- Closes a valve's position box and carries the indicator that people read from the walkway. IP65.
- Datum: the joint with the base at z = 0, on the shaft's axis.
- Base: 95 mm across, with an M88 × 1.5 male thread at z = 5 to 14. Below the thread, a 2 mm O-ring lies in a groove with an 85.2 mm root. An ear at the back has an M4 thread at y = 52, to lock the closed cover.
- Switches and terminals reach z = 24.5 within a 40 mm radius.
- Shaft: 10 mm, passing up through the cover; its O-ring sits at z = 41 to 43. It needs a bearing, a 12 × 8 mm bush.
- Indicator: a rotor turns above z = 45.6. Its mask has two pegs at y = ±22, and its clear dome four M4 screws at x, y = ±21.5.
- A nameplate with two M2 screws must face the front.
- 3,000 a year.

This is a shell with a thread, a bearing and many fixing points. Die casting in A380 forms nearly all of it, with 1° of draft outside, and 3,000 a year justifies the tool. Only the joint face, threads, seats and holes are machined.

The walls are 5 mm, because the M88 thread and its relief are cut into them and still leave about 3.5 mm. Below the thread, a plain 88.4 mm mouth squeezes the O-ring by 20%: the gap is (88.4 − 85.2) / 2 = 1.6 mm for a 2 mm cord. A 30° lead-in keeps the ring from being cut as the cover screws down.

The thread's start is timed so that an ear at the back meets the base's ear when the cover is seated; one M4 screw then locks it.

A hub under the roof holds the bush, with a 6 mm long, 10 mm bore above it for the shaft's O-ring. The roof slopes at 40°, which sheds water and tilts the nameplate toward the reader. IP65 is still to be tested.

The part in OpenSCAD (millimetres):

```openscad
// Box cover.

$fn = 96;
ROUND_FN = 192;  // for the large radii
eps = 0.01;

M2 = 2;
M4 = 4;
M88_FINE = 88;
LEAD_IN = 0.4;  // on the edges that O-rings pass
LEAD_ANGLE = 30;

BOX_R = 48;
BOX_SHAFT_D = 10;
BOX_BUSH = [10, 12, 8];
BOX_HUB_D = 18;
LOCK_Y = 52;
LOCK_EAR_W = 9;
COVER_EAR_H = 5;
LOCK_HOLE_D = 4.5;
COVER_H = 45;
EAVE_Z = 27;
ROOF_ANGLE = 40;
CROWN_R = 28.5;
COVER_WALL = 5;
COVER_HUB_Z = 31;
DRAFT = 1;
EAVE_R = BOX_R - EAVE_Z * tan(DRAFT);
COVER_MOUTH_D = 88.4;
COVER_MOUTH_H = 5.5;
COVER_THREAD = 14.5;
COVER_RELIEF = 3.5;
DOME_SCREWS = [[21.5, 21.5], [-21.5, 21.5], [-21.5, -21.5], [21.5, -21.5]];
DOME_LUG_D = 11.5;
MASK_R = 23.2;
NAMEPLATE_SCREW = [41.2, 57];
NAMEPLATE_ANGLES = [-90 - NAMEPLATE_SCREW[1], -90 + NAMEPLATE_SCREW[1]];

function roof_z(r) = EAVE_Z + (EAVE_R - r) * tan(ROOF_ANGLE);

function unit(v) = v / norm(v);

// The points of an arc of radius r that rounds the corner p between a and b.
function rounded(a, p, b, r, steps = 8) =
    let (u = unit(a - p), v = unit(b - p),
         half = acos(u * v) / 2,
         c = p + unit(u + v) * r / sin(half),
         s = p + u * r / tan(half) - c,
         start = atan2(s[1], s[0]),
         turn = (u[1] * v[0] - u[0] * v[1] > 0 ? 1 : -1) * (180 - 2 * half))
    [for (i = [0 : steps]) c + r * [cos(start + turn * i / steps), sin(start + turn * i / steps)]];

function xy(p) = [p[0], p[1]];

// A face through the points [u, v] or [u, v, corner radius].
module outline(points) {
    n = len(points);
    polygon([for (i = [0 : n - 1])
        each len(points[i]) == 3
            ? rounded(xy(points[(i + n - 1) % n]), xy(points[i]), xy(points[(i + 1) % n]), points[i][2])
            : [points[i]]]);
}

// A profile [radius, height] revolved about the z axis.
module spun(profile) {
    rotate_extrude($fn = ROUND_FN) outline(profile);
}

// A round boss or core of diameter d at z0, which widens by its draft toward z1.
module post(d, z0, z1, draft = 0) {
    h = abs(z1 - z0);
    translate([0, 0, z0])
        rotate([z1 < z0 ? 180 : 0, 0, 0])
            cylinder(h = h, r1 = d / 2, r2 = d / 2 + h * tan(draft));
}

// A hole from its mouth at the origin up along z, with any thread.
module drill(d, depth, thread_d = 0, thread_depth = 0) {
    translate([0, 0, -eps]) {
        cylinder(h = depth + eps, d = d);
        if (thread_d > 0)
            cylinder(h = thread_depth + eps, d = thread_d);
    }
}

module lead_in(d, size = LEAD_IN) {
    translate([0, 0, -eps])
        cylinder(h = 2 * size / tan(LEAD_ANGLE) + eps,
                 r1 = d / 2 + size + eps * tan(LEAD_ANGLE), r2 = d / 2 - size);
}

module lock_ear(height) {
    hull()
        for (y = [LOCK_Y - 8, LOCK_Y])
            translate([0, y, 0])
                cylinder(h = height, r1 = LOCK_EAR_W / 2, r2 = LOCK_EAR_W / 2 - height * tan(2.5));
}

module cover_casting() {
    inside = BOX_R - COVER_WALL;
    hub = BOX_HUB_D / 2;
    ceiling = COVER_H - COVER_WALL;

    difference() {
        union() {
            spun([[0, 0], [BOX_R, 0], [EAVE_R, EAVE_Z, 5], [CROWN_R, roof_z(CROWN_R)],
                  [CROWN_R - 0.2, COVER_H], [0, COVER_H]]);
            lock_ear(COVER_EAR_H);
            for (p = DOME_SCREWS)
                translate(p) post(DOME_LUG_D, COVER_H, 35, 2);
        }
        spun([[0, -eps], [0, COVER_HUB_Z], [hub, COVER_HUB_Z], [hub + 0.5, ceiling, 1.5],
              [CROWN_R - 4, ceiling, 3], [inside - 0.8, EAVE_Z - 2, 3], [inside, -eps]]);
    }
    for (p = DOME_SCREWS)
        translate(p) post(6, 33, 39, 3);
    for (a = NAMEPLATE_ANGLES)
        rotate([0, 0, a])
            translate([NAMEPLATE_SCREW[0] - 5 * sin(ROOF_ANGLE), 0, 0])
                post(5, 26.5, 31.5, 4);  // pads behind the nameplate's screws
}

difference() {
    cover_casting();

    // mouth, thread and relief
    drill(COVER_MOUTH_D, COVER_MOUTH_H, $fn = ROUND_FN);
    drill(M88_FINE, COVER_THREAD + eps, $fn = ROUND_FN);
    translate([0, 0, COVER_THREAD])
        cylinder(h = COVER_RELIEF, d = COVER_MOUTH_D, $fn = ROUND_FN);
    lead_in(COVER_MOUTH_D, $fn = ROUND_FN);

    // seats of the bush and the shaft
    translate([0, 0, COVER_HUB_Z])
        drill(BOX_BUSH[1], BOX_BUSH[2]);
    translate([0, 0, COVER_HUB_Z + BOX_BUSH[2]]) {
        drill(BOX_SHAFT_D, COVER_H - COVER_HUB_Z - BOX_BUSH[2] + eps);
        lead_in(BOX_SHAFT_D);
    }

    // taps for the dome's screws
    for (p = DOME_SCREWS)
        translate([p[0], p[1], COVER_H])
            rotate([180, 0, 0]) drill(3.3, 7.5, M4, 6.2);

    // pegs key the mask to the cover
    for (s = [1, -1])
        translate([0, s * (MASK_R - 1.2), COVER_H])
            rotate([180, 0, 0]) drill(2.2, 2.3);

    translate([0, LOCK_Y, 0])
        drill(LOCK_HOLE_D, COVER_EAR_H + 1);

    // holes for the nameplate's screws, square to the cover's cone
    for (a = NAMEPLATE_ANGLES)
        rotate([0, 0, a])
            translate([NAMEPLATE_SCREW[0], 0, roof_z(NAMEPLATE_SCREW[0])])
                rotate([0, 180 + ROOF_ANGLE, 0]) drill(1.6, 4.9, M2, 4.2);
}
```
